- The outer body of a tracked pool robot; it also gives the hand a hold for lifting.
- Datum: the floor under the front axle, on the centre plane. Sizes in mm.
- Chassis posts: at ±88, 30.4 ahead, 180 up, for 3.9 x 13 screws through 3 mm; at ±66, 278 behind, 96 up, for 2.9 screws.
- Side frames: from 137 to 147 off centre, rounded about the front axle (75 up) at 62.7 under this part and at 66 below its edge; from 47 to 106 up their front is cut off flat, about 55 ahead. Wheels start at 148.
- Brush: radius 47.5, axis 30.4 ahead and 47.5 up.
- Basket: 244 wide, from 152 to 259 behind; it lifts straight out.
- A separate top cover starts 24 ahead and takes screws at ±123, 42 and 124 behind. A hinged lid follows; its catch hooks under a level face 143.2 up, 283.5 behind.
- A hand pocket is screwed on at ±69, 32 ahead, 192 up.
- Load: 200 N upward, one hand, at the front.
- Sun and chlorine. Height limit 265.
- 30,000 a year.

Years of sun call for ASA, and the volume pays for one large injection mould. Walls are 3 mm.

The hold is part of the shell, so the lift passes through no extra joint. The hand opening is 120 x 30 mm, and above it the front skin stands about 34 mm high. Taken alone, as a beam on two supports, that skin sees (200 x 120 / 4) / (3 x 34² / 6) = 10 MPa. Ribs behind it stiffen the grip, and their ends serrate its underside for wet fingers.

Two posts near the grip take the pull, about 100 N each, on 10 mm of screw, of which some 7 mm is full thread and the rest is the point.

Fenders cover the side frames and reach 147 mm from the centre, 1 short of the wheels. The front screws' 4.4 mm holes let the shell sit 0.25 to one side, and 0.1% of stray shrinkage moves a fender another 0.15. That would use up a gap of 0.4, and a wheel could rub; at 147 the fenders still stand 0.6 clear. They run on down beside the brush as cheeks, each backed by a web. A 12 mm radius blends them into the body. An inward ledge runs round the basket's opening, and small pads beside it carry the lid.

The mould needs three slides: one for the hand opening and one behind each cheek.

The model, in build123d:

```python
"""Shell."""

import functools
import math
from build123d import *

WALL = 3
DRAFT = 1
RIB_DRAFT = 0.6
SHUT_DRAFT = 3.5  # where the mould's halves shut on each other
PILOT = {2.2: 1.7, 2.9: 2.3, 3.9: 3.1}  # cored holes for ISO 7049 thread-forming screws
CLEAR = {2.2: 2.6, 2.9: 3.3, 3.9: 4.4}
WHEELBASE = 257
FRONT_R, REAR_R = 67.5, 47.5
BAND = 3
CLEAT = 4.5
FRONT_Z, REAR_Z = FRONT_R + BAND + CLEAT, REAR_R + BAND + CLEAT
LEAN = math.atan2(FRONT_Z - REAR_Z, WHEELBASE)
SLOPE = math.tan(2 * LEAN)  # the track's upper run, which the shell's lines follow
MODULE = 2
PINION_TEETH, RING_TEETH = 13, 54
GEAR_CENTRES = MODULE * (RING_TEETH - PINION_TEETH) / 2
MESH_ANGLE = 7 * 360 / RING_TEETH
MOTOR_Y = GEAR_CENTRES * math.cos(math.radians(MESH_ANGLE) - LEAN)
BRUSH_Y = -MOTOR_Y
BELLY = 17
CHASSIS_TOP = 82
FRAME_X = 137
FRAME_R = 66
FLAP_X = 66
STUD_Y = 278
NOSE_POSTS, NOSE_POST_Z = [(-88, BRUSH_Y), (88, BRUSH_Y)], 180  # their screws are reached through the brush rollers
TAIL_POSTS, TAIL_POST_Z = [(-FLAP_X, STUD_Y), (FLAP_X, STUD_Y)], 96  # their screws are reached from below
CHIN = [(122, -64.6, 54, 52, 66, 0.76), (143, -62.8, 38, 55, 68, 0.76), (165, -59.5, 28.5, 58, 72, 0.76)]
SCOOP = [CHIN[-1], (171, -52.2, 24, 64, 74, 0.7), (179, -47.6, 14.5, 68, 74, 0.66), (188, -45.8, 0, 68, 73, 0.65)]
BROW = [SCOOP[-1], (215, -34.5, 0, 64, 70, 0.69), (242, -23.2, 0, 60, 67, 0.73)]
FLANK = [(122, 146.4, 294.8, 42), (165, 143.2, 292.2, 70), (242, 115, 286, 118)]  # (height, half width, rear, the rear corner's reach)
FENDER_X, BLEND_R, CHIN_Z = 147, 12, 99  # the fenders stay 1 off the wheels, for the shell's play and shrinkage
CHEEK_TIP, CHEEK_TOP, CHEEK_WEB = (-56.2, 47), 106, 2.8  # the fenders run on down beside the brush, until they turn under; a web backs each
CROWN_X = 132
CROWN = [(-75, 222, 218, 3.6), (-40, 222, 212.5, 3.8), (-5, 222, 207, 4), (30, 222, 201.5, 4.3), (65, 222, 196, 4.6), (100, 221.5, 190.5, 4.8), (135, 219.5, 185, 4.8),
         (170, 214.5, 180, 4.4), (205, 205, 174.5, 3.5), (240, 193, 166.5, 2.6), (275, 181, 156.5, 2.1), (310, 169, 146, 1.9)]
SEAM_Z = 191.3
SEAM_GAP = 0.5
COVER_SIDE_Y = 4
COVER_FRONT = -24
LID_FRONT = 141.6
SHELL_GATE_Y = 120
BAY = (125, 267, 48)  # the filter bay's mouth: half width, rear, corner
HANDLE_X = 60
HANDLE_Z = (158, 188)
POCKET_SCREWS, POCKET_Z = [(-69, -32), (69, -32)], 192
COVER_SCREWS = [(s * 123, y) for s in (-1, 1) for y in (42, 124)]
CATCH_X = 10
LAND_Y = 283.5
LAND_Z = 143.2
SIDE = Plane.YZ  # sketches in y and z, extruded along x
FRONT = Plane.XZ  # sketches in x and z, extruded along -y


def join(*shapes):
    add(list(shapes))


def cut(*shapes):
    add(list(shapes), mode=Mode.SUBTRACT)


def both(*shapes):
    """The shapes and their mirror images across the centre plane."""
    return [*shapes, *(shape.mirror(Plane.YZ) for shape in shapes)]


def taper(height, draft=DRAFT):
    return abs(height) * math.tan(math.radians(draft))


def polar(radius, angle):
    return radius * math.cos(math.radians(angle)), radius * math.sin(math.radians(angle))


def rect(u0, u1, v0, v1, radius=0, far_radius=None):
    far = radius if far_radius is None else far_radius
    return [(u0, v0, radius), (u1, v0, radius), (u1, v1, far), (u0, v1, far)]


def strip(a, b, width, radius=0):
    """The corners of a bar of that width from a to b."""
    across = (Vector(*b) - Vector(*a)).normalized().rotate(Axis.Z, 90) * width / 2
    return [(p[0] + s * across.X, p[1] + s * across.Y, radius) for p, s in ((a, -1), (b, -1), (b, 1), (a, 1))]


def outline(corners, grow=0):
    """A closed sketch line through corners (u, v) or (u, v, fillet radius), offset outward by grow."""
    points = [Vector(*c[:2]) for c in corners]
    hand = math.copysign(1, sum(a.cross(b).Z for a, b in zip(points, points[1:] + points[:1])))
    stops = []
    for k, corner in enumerate(corners):
        a, b = (points[k] - points[k - 1]).normalized(), (points[(k + 1) % len(points)] - points[k]).normalized()
        out = Vector(a.Y + b.Y, -a.X - b.X) * hand / (1 + a.dot(b))
        tip, convex = points[k] + out * grow, math.copysign(1, a.cross(b).Z * hand)
        if len(corner) > 2 and corner[2]:
            radius = max(corner[2] + convex * grow, 0.2)
            reach = radius * math.sqrt((1 - a.dot(b)) / (1 + a.dot(b)))
            stops.append([tip - a * reach, tip - (out - out.normalized()) * radius * convex, tip + b * reach])
        else:
            stops.append([tip])
    edges = []
    for here, ahead in zip(stops, stops[1:] + stops[:1]):
        if len(here) == 3:
            edges.append(Edge.make_three_point_arc(*here))
        if (ahead[0] - here[-1]).length > 1e-6:
            edges.append(Edge.make_line(here[-1], ahead[0]))
    return Wire(edges)


def drawn(sketch, z0, z1, draft=DRAFT, grow=0, on=Plane.XY):
    """An extrusion of sketch(offset) from z0 to z1 that narrows by the draft on its way; a negative draft widens it."""
    start = on.offset(z0) * sketch(grow)
    if not draft:
        return Solid.extrude(Face(start), on.z_dir * (z1 - z0))
    end = on.offset(z1) * sketch(grow - taper(z1 - z0, draft))
    flat = lambda a, b: a.geom_type == GeomType.LINE and (a % 0).cross(b % 0).length < 1e-9
    sides = [Face(Wire.make_polygon([a @ 0, a @ 1, b @ 1, b @ 0])) if flat(a, b) else Shell.make_loft([Wire([a]), Wire([b])], ruled=True).face() for a, b in zip(start.edges(), end.edges())]
    return Solid(Shell([Face(start), *sides, Face(end)]))


def pad(corners, z0, z1, draft=DRAFT, grow=0, on=Plane.XY):
    return drawn(functools.partial(outline, corners), z0, z1, draft, grow, on)


def block(x0, x1, y0, y1, z0, z1):
    return pad(rect(x0, x1, y0, y1), z0, z1, 0)


def boss(at, d, z0, z1, draft=RIB_DRAFT, on=Plane.XY):
    """A round boss or core pin, d across at z0, narrowing toward z1."""
    base = Plane(on.from_local_coords((*at, z0)), on.x_dir, on.z_dir * math.copysign(1, z1 - z0))
    if not draft:
        return Solid.make_cylinder(d / 2, abs(z1 - z0), base)
    return Solid.make_cone(d / 2, d / 2 - taper(z1 - z0, draft), abs(z1 - z0), base)


def hole(at, d, z0, z1, on=Plane.XY):
    return boss(at, d, z0, z1, 0, on)


def deep_pilot(at, size, z0, z1):
    """A long cored hole for a thread-forming screw, with draft."""
    return boss(at, PILOT[size] + 0.1, z0, z1)


def rib(a, b, root, z0, z1, on=Plane.XY):
    return pad(strip(a, b, root), z0, z1, RIB_DRAFT, on=on)


def across(corners, x0, x1, grow=0):
    """A side profile drawn straight across the robot."""
    return pad(corners, x0, x1, 0, grow, SIDE)


def web(corners, x, root, z0, z1):
    """A rib at x with a side profile, thinning from z0 to z1."""
    ys = [c[0] for c in corners]
    return across(corners, x - root, x + root) & rib((x, min(ys) - 5), (x, max(ys) + 5), root, z0, z1)


def under_track(y):
    """The height of the fenders' upper edge; the side frames' own lies 3.3 lower."""
    return FRONT_Z + FRAME_R / math.cos(2 * LEAN) - SLOPE * y


FRAME_REAR_R = FRAME_R - FRONT_R + REAR_R
FRAME_END = WHEELBASE + FRAME_REAR_R
FRAME = [(-FRAME_R, BELLY, 57), (FRAME_END, BELLY, 37), (FRAME_END, under_track(FRAME_END), FRAME_REAR_R), (-FRAME_R, under_track(-FRAME_R), FRAME_R)]
BELOW_SHELL = [(-110, 0), (340, 0), (340, CHASSIS_TOP), (150, CHASSIS_TOP), (100, CHEEK_TIP[1] - 0.3), (-110, CHEEK_TIP[1] - 0.3)]
CHEEK = [(-110, CHEEK_TIP[1]), CHEEK_TIP, (CHEEK_TIP[0] + taper(CHEEK_TOP - CHEEK_TIP[1]), CHEEK_TOP), (-110, CHEEK_TOP)]  # what the shell's cheek takes of a side frame


def flank(height):
    """The half width, the rear and the rear corner's reach at that height. All bands share them, so that their creases fade out along the sides."""
    share = lambda row: math.prod((height - other[0]) / (row[0] - other[0]) for other in FLANK if other is not row)
    return [sum(share(row) * row[k] for row in FLANK) for k in (1, 2, 3)]


def ring(height, front, dip, across_x, along_y, full, inset):
    """Half a line round the body. It follows the tracks' slope along the side, and dips across the front."""
    half, rear, reach = (size - inset for size in flank(height))
    front, across_x, along_y = front + inset, across_x - inset, along_y - inset
    x, y, tail_x, tail_y = half - across_x, front + along_y, half - 0.9 * reach, rear - reach
    nose = [(0, front, 1), (x / 2, front, 1), (x, front, 1), (x + full * across_x, front, 0.92), (half, y - full * along_y, 0.15), (half, y, 0)]
    tail = [(half, (y + tail_y) / 2), (half, tail_y), (half, rear - 0.45 * reach), (half - 0.45 * reach, rear), (tail_x, rear), (tail_x / 2, rear), (0, rear)]
    poles = [(u, v, height - SLOPE * v - dip * share) for u, v, share in nose] + [(u, v, height - SLOPE * v) for u, v in tail]
    return Wire([Edge.make_bspline(poles, [0, 0, 0, *range(len(poles) - 2), *[len(poles) - 3] * 3], 3)])


@functools.cache
def walls(inset):
    rings = [[ring(*row, 1.04 * inset) for row in rows] for rows in (CHIN, SCOOP, BROW)]
    bands = both(*(Shell.make_loft(band).face() for band in rings))
    ends = [Face.make_surface_from_curves(line.edge(), line.edge().mirror(Plane.YZ)) for line in (rings[0][0], rings[-1][-1])]
    return Solid(Shell(bands + ends)).fix()


@functools.cache
def crown(inset):
    """All that lies under the crowned top."""
    sections = []
    for y, middle, edge, power in CROWN:
        fall = lambda x: (middle - edge) * (abs(x) / CROWN_X) ** power
        top = [Vector(x, y, middle - fall(x) - inset * math.hypot(1, fall(x + 0.5) - fall(x - 0.5))) for x in range(-154, 155, 22)]
        sections.append(Wire([Edge.make_spline(top, parameters=list(range(len(top)))), *Wire.make_polygon([top[-1], (154, y, 20 + inset), (-154, y, 20 + inset), top[0]], close=False).edges()]))
    return Solid.make_loft(sections)


@functools.cache
def skin(inset):
    return walls(inset) & crown(inset)


def seam_z(y):
    return SEAM_Z - SLOPE * y


@functools.cache
def lid_room(gap):
    """What the top cover and the filter lid take of the body."""
    side = [(COVER_SIDE_Y + 1, seam_z(COVER_SIDE_Y + 1), 21), (340, seam_z(340)), (340, 270), (COVER_SIDE_Y + 1 - taper(270 - SEAM_Z, SHUT_DRAFT), 270)]
    return across(side, -200, 200, -gap) + pad(rect(-121, 121, COVER_FRONT + taper(222 - HANDLE_Z[1], SHUT_DRAFT), 60, 34, 0), HANDLE_Z[1], 270, -SHUT_DRAFT, -gap)


@functools.cache
def hull(inset):
    """The body, blended into the fenders that follow the wheels."""
    fenders = across(FRAME, -FENDER_X - 2 * BLEND_R, FENDER_X + 2 * BLEND_R, -1.15 * inset)
    joined = skin(inset) + fenders
    blended = joined.fillet(BLEND_R + inset, [edge for edge in joined.edges().filter_by(GeomType.BSPLINE) if fenders.shell().distance_to(edge @ 0.5) < 0.01])
    plan = rect(-FENDER_X, FENDER_X, -100, 340)
    return blended & (pad(plan, FRONT_Z, 240, RIB_DRAFT, -inset) + pad(plan, FRONT_Z, CHEEK_TIP[1] - 10, RIB_DRAFT, -inset))


def cheek_web():
    return web(CHEEK, FRAME_X + 0.1 + CHEEK_WEB / 2, CHEEK_WEB, CHEEK_TOP, CHEEK_TIP[1]) & across(FRAME, 0, 200, -WALL / 2)


def under_shell():
    """The room of the side frames and the chassis, and the mouth for the brush."""
    mouth = pad(rect(-FRAME_X - 0.1, FRAME_X + 0.1, -110, 0), CHEEK_TOP, 0, -RIB_DRAFT) & block(-200, 200, -120, 10, 0, CHIN_Z)
    return across(FRAME, -200, 200, -WALL) + across(BELOW_SHELL, -200, 200, 0.3) + mouth


def handle_mouth(front):
    return pad(rect(-HANDLE_X, HANDLE_X, *HANDLE_Z, 2), 39, -front, -DRAFT, on=FRONT)


def cover_lug_z(y):
    return seam_z(y) - 3.2


def seam_pad(x, y):
    """A land that holds the top cover or the lid one seam gap off the shell."""
    high = SEAM_GAP * math.hypot(1, SLOPE)
    return across([(v, seam_z(v) + dz) for v, dz in ((y - 4, -1), (y + 4, -1), (y + 4, high), (y - 4, high))], x - 4, x + 4)


def rim_flat(y, rim_z, height):
    return [(y + t, rim_z(y + t) + rise) for t, rise in ((-6, 0), (6, 0), (6, height), (-6, height))]


def catch_notch():
    """In the bay's rear edge. Its back leans 30 degrees: more than the catch's path, so that the hook slides down it."""
    profile = [(BAY[1] - 5, LAND_Z), (LAND_Y, LAND_Z), (LAND_Y, LAND_Z + 0.6), (LAND_Y + 4, LAND_Z + 7.5), (BAY[1] - 5, 155)]
    return across(profile, -20, 20) & pad(rect(-CATCH_X - 2, CATCH_X + 2, BAY[1] - 2, 300), LAND_Z, 160, -SHUT_DRAFT)


half, rear, corner = BAY
ledge = across([(LID_FRONT, seam_z(LID_FRONT) - WALL), (320, seam_z(320) - WALL), (320, 200), (LID_FRONT, 200)], -160, 160) - pad(rect(-half, half, 100, rear, 0, corner), 130, 210, -DRAFT)
lugs = [pad(strip((x * 0.95, y), (x * 1.3, y), 12, 5), seam_z(y) + 4, cover_lug_z(y), 2) for x, y in COVER_SCREWS]
land = pad(rect(-CATCH_X - 5, CATCH_X + 5, LAND_Y, 295), 150, LAND_Z)
foot = (COVER_FRONT - WALL + taper(222 - HANDLE_Z[1] - 2.5, SHUT_DRAFT), HANDLE_Z[1] + 2.5)
grip = across([(COVER_FRONT - WALL, 222), foot, (COVER_FRONT + 6, foot[1]), (COVER_FRONT + 6, 222)], -80, 80) & pad(rect(-HANDLE_X + 0.5, HANDLE_X - 0.5, -40, 0), 222, HANDLE_Z[1], RIB_DRAFT)
posts = [boss(at, 9, 222, NOSE_POST_Z) for at in NOSE_POSTS] + [boss(at, 7, 222, POCKET_Z) for at in POCKET_SCREWS] + [boss(at, 11.4, 152, TAIL_POST_Z) for at in TAIL_POSTS]
ribs = [pad(strip((138, y), (160, y), 2.6), 200, 95, 0.5) for y in (12, 70, 98, 176, 200)]
ribs += [rib((x, -60), (x, COVER_FRONT + 3), 2, 222, HANDLE_Z[1] + 0.2) for x in (3.1 + 6.2 * k for k in range(10))]  # their ends serrate the grip's underside
x, y = NOSE_POSTS[1]
ribs += [rib((x, -60), (x, y), 2.2, 222, NOSE_POST_Z + 2), rib((POCKET_SCREWS[1][0], y), (140, y), 2.2, 222, POCKET_Z + 1)]
bend = Vector(half - corner, rear - corner)
slots = [strip((half + 4.5, 174), (half + 4.5, 184), 3, 1), strip(*(tuple(bend + polar(corner + 5, angle))[:2] for angle in (25, 36)), 3, 1)]
with BuildPart() as part:
    join(hull(0), *both(across(rim_flat(SHELL_GATE_Y, lambda y: under_track(y) - WALL - 1, 4), FENDER_X - 2, FENDER_X)))  # flats on the rim, one for the gate
    cut(hull(WALL) - [ledge, land, grip, *lugs, *posts, *both(*ribs)])
    cut(under_shell())
    join(*both(cheek_web()))
    cut(lid_room(0), handle_mouth(-70), catch_notch(), *both(*(pad(slot, 145, 170, 0) for slot in slots)))
    join(*both(*(seam_pad(x, y) for x, y in COVER_SCREWS[2:] + [(133, 160), (132, 205)])))
    cut(*(boss(at, 7.4, 152, TAIL_POST_Z + 8) for at in TAIL_POSTS), *(hole(at, PILOT[2.9], TAIL_POST_Z, TAIL_POST_Z + 8) for at in TAIL_POSTS))
    cut(*(deep_pilot(at, 3.9, NOSE_POST_Z, 214) for at in NOSE_POSTS), *(deep_pilot(at, 2.9, POCKET_Z, 217) for at in POCKET_SCREWS), *(hole(at, CLEAR[2.9], 160, 200) for at in COVER_SCREWS))

result = part.part
```
